- Sits between the inner rings of two 6208 bearings in a driven wheel, and passes the clamping force from one to the other.
- The inner rings' facing sides are 85 mm apart. Each ring has a 40 mm bore with 1 mm corners, and a 52 mm outside diameter at its face.
- A fixed axle of 39.98 mm passes through. It is pushed in from one end after both bearings are fitted, and its nose tapers to 36 mm.
- Until then nothing else supports this part, and it can't be reached.
- The hub round it has a 72 mm bore and turns at up to 1.2 rpm; this part stands still.
- Clamping force: up to 40 kN along the axis.
- Enclosed between sealed bearings; 150 a year.

This is a tube in compression with one awkward moment: it must lie in line when the axle arrives blind. It is turned from S235 hollow bar, 85 mm long, 50 mm outside and 40.3 mm inside. The outside stays within the inner ring's 52 mm face, so it can't touch the seal or outer ring. The bore slides over the axle.

With 0.5 mm chamfers here and the 1 mm corners of the rings' bores, the faces touch from 42 to 49 mm across. That is 500 mm², and 40 kN gives 80 MPa.

A collar at mid-length, 71 mm across and 10 mm wide, rests in the hub's 72 mm bore. The spacer can therefore drop only 0.5 mm off centre, while the axle's nose has 2.1 mm to spare all round. Once the axle is in, the collar runs clear of the turning hub by at least 0.3 mm.

The part in build123d (millimetres):

```python
"""Drive bearing spacer."""

from build123d import *

HUB_BORE = 72
BEARING_IN = 25
SPACER_D = 50
SPACER_BORE = 40.3
COLLAR_D, COLLAR_WIDTH = HUB_BORE - 1, 10  # holds the spacer between the bearings in line until the axle is in
HUB_REACH = 35  # the driven hub runs on into the gear, so that its front bearing lies under the teeth


def half_section(*points):
    """The section of a turned piece, from (radius, z) corners."""
    with BuildSketch(Plane.XZ) as section:
        with BuildLine():
            Polyline(*points, close=True)
        make_face()
    return section.sketch


length = 2 * BEARING_IN + HUB_REACH
collar = True

with BuildPart() as spacer:
    with BuildSketch():
        Circle(SPACER_D / 2)
        Circle(SPACER_BORE / 2, mode=Mode.SUBTRACT)
    extrude(amount=length)
    chamfer(spacer.edges().filter_by(GeomType.CIRCLE), 0.5)
    if collar:
        rim, low, high = COLLAR_D / 2, (length - COLLAR_WIDTH) / 2, (length + COLLAR_WIDTH) / 2
        revolve(half_section((SPACER_D / 2, low), (rim - 1, low), (rim, low + 1), (rim, high - 1), (rim - 1, high), (SPACER_D / 2, high)))

result = spacer.part
```
